- Job: one of two beams that carry a hose reel in the station's frame of 50 mm square tubes.
- Datum: the point under the reel's axis. The front cross rail's face is 360 mm ahead. The rear panel closes the frame 410 mm behind.
- A short rail is welded to the beam's outer side, centred 385 mm behind.
- The reel's stand sits on top, on two M10 bolts 180 mm ahead of and behind the datum. They pass through welded-in spacer tubes of 16 mm outside diameter.
- A removable rear rail hangs on two M6 screws from below, 372 and 398 mm behind.
- A 2 mm closing sheet is welded underneath.
- Load at each bolt: 0.8 kN down, plus or minus 1.7 kN when the reel's drive stalls.
- Outdoors, splashed. 80 a year.

The beam lies flush with 50 mm rails, so the frame's own 50 x 50 x 3 mm S235 tube is the natural stock. It is sawn to 770 mm, which fills the space from the cross rail to the rear panel.

With the stall load on the rear bolt, the bending moment is about 0.32 kN·m. The 16 mm holes take metal from the top and bottom walls, where it counts most, and still leave about 5.8 cm³ of section modulus. That gives some 55 MPa, so a stronger steel would gain nothing.

The two bolt holes go right through, so the spacer tubes can be welded at both faces and the bolts can't crush the walls. A 3 mm wall is too thin for a useful M6 thread. The two holes underneath are therefore 9 mm, countersunk for flush rivet nuts, and the removable rail's plates lie flat against the tube.

The model, in OpenSCAD:

```openscad
// Reel beam. Its own z runs forward from under the reel's axis.

$fn = 96;
eps = 0.01;

SIDES = [-1, 1];
RIVET_HOLE = 9;
RIVET_HEAD = 10;
LENGTH = 1600;
TUBE = 50;
TUBE_WALL = 3;
TUBE_R = 5;
LEG_Y = [TUBE / 2, LENGTH - TUBE / 2];
DECK_JOIST_Y = [415, 805];
REEL_Y = 1190;
STAND_BOLT_SPAN = 360;
BEAM_SLEEVE = [16, 2.5];
REEL_BEAM_Y = [DECK_JOIST_Y[1] + TUBE / 2, LENGTH];
CLEAT_SCREW_V = [-13, 13];

module rounded_square(size, r) {
    offset(r = r) square(size - 2 * r, center = true);
}

module box_section() {
    difference() {
        rounded_square(TUBE, TUBE_R);
        rounded_square(TUBE - 2 * TUBE_WALL, TUBE_R - TUBE_WALL);
    }
}

// Through a 3 wall, countersunk so that the rivet nut lies flush.
module rivet_hole() {
    sink = (RIVET_HEAD - RIVET_HOLE) / 2;
    translate([0, 0, -2 * TUBE_WALL])
        cylinder(d = RIVET_HOLE, h = 2 * TUBE_WALL + eps);
    translate([0, 0, -sink])
        cylinder(r1 = RIVET_HOLE / 2, r2 = RIVET_HEAD / 2 + eps, h = sink + eps);
}

difference() {
    translate([0, 0, REEL_Y - REEL_BEAM_Y[1]])
        linear_extrude(REEL_BEAM_Y[1] - REEL_BEAM_Y[0])
            box_section();

    for (s = SIDES)
        translate([0, 0, s * STAND_BOLT_SPAN / 2])
            rotate([90, 0, 0])
                cylinder(d = BEAM_SLEEVE[0], h = TUBE + 2, center = true);

    for (v = CLEAT_SCREW_V)
        translate([0, -TUBE / 2, REEL_Y - LEG_Y[1] - v])
            rotate([90, 0, 0])
                rivet_hole();
}
```
